- Carries one free-running rear wheel of a 75 kg patrol robot, outside its base.
- Datum: the end face of a 30 mm steel bar welded into the base. In that face is a reamed 20 mm seat, 11 mm deep, and behind it an M10 thread that ends 37 mm deep.
- The wheel's middle is 58 mm out from the datum.
- Its hub runs on two 6004 bearings (20 x 42 x 12, inner ring 27 mm across) with a 28 mm spacer between their inner rings. The stack is 52 mm long.
- Load: 184 N standing; take 550 N for bumps.
- Wet floors, grit, cleaning water.
- The wheel must come off for service without touching the welded base.
- 300 a year.

A worn or bent axle should be replaceable, so it is a separate turned pin held by one long M10 bolt through a 10.5 mm bore. Stainless 303 turns well and needs no plating that would upset the bearing fit.

A 19.96 mm spigot, 9 mm long, centres it in the seat without touching bottom. A 29 mm collar bears on the bar's face. At 550 N the moment there is 32 N m. A 10 kN bolt pull keeps the joint closed to about 55 N m, so the spigot only locates.

A 26 mm shoulder ends 32 mm out. It meets the inner ring, 27 mm across, and stays clear of the seal. Then comes the 20 mm journal, 52 mm long like the bearing stack, so a washer under the bolt head keeps the rings on. At the journal's root 550 N × 26 mm gives 14 N m, or 20 MPa in the hollow section.

The part in CadQuery (millimetres):

```python
"""Stub axle."""

import cadquery as cq

OMNI_TRACK = 444
OMNI_HUB_W = 52
PIN_D = 20
PIN_BORE = 10.5
PIN_SPIGOT = 9
PIN_COLLAR = (29, 2.5)
BAY_W = 320
PLATE_T = 4
PLATE_X = BAY_W / 2 + PLATE_T
STUB_L = (OMNI_TRACK + OMNI_HUB_W) / 2 - PLATE_X


def pin_section(steps, length, journal):
    """A hollow pin: a spigot below z = 0, a collar, then steps (diameter, height) and the journal."""
    bore, spigot = PIN_BORE / 2, (PIN_D - 0.04) / 2
    points, z = [(bore, -PIN_SPIGOT), (spigot - 0.5, -PIN_SPIGOT), (spigot, 0.5 - PIN_SPIGOT), (spigot, 0)], 0
    for d, top in [PIN_COLLAR, *steps]:
        points, z = points + [(d / 2, z), (d / 2, top)], top
    return points + [(journal / 2, z), (journal / 2, length - 0.8), (journal / 2 - 0.4, length), (bore, length)]


STUB_SECTION = pin_section([(26, STUB_L - OMNI_HUB_W)], STUB_L, PIN_D)

axle = cq.Workplane("XZ").polyline(STUB_SECTION).close().revolve(360, (0, 0, 0), (0, 1, 0))

result = axle
```
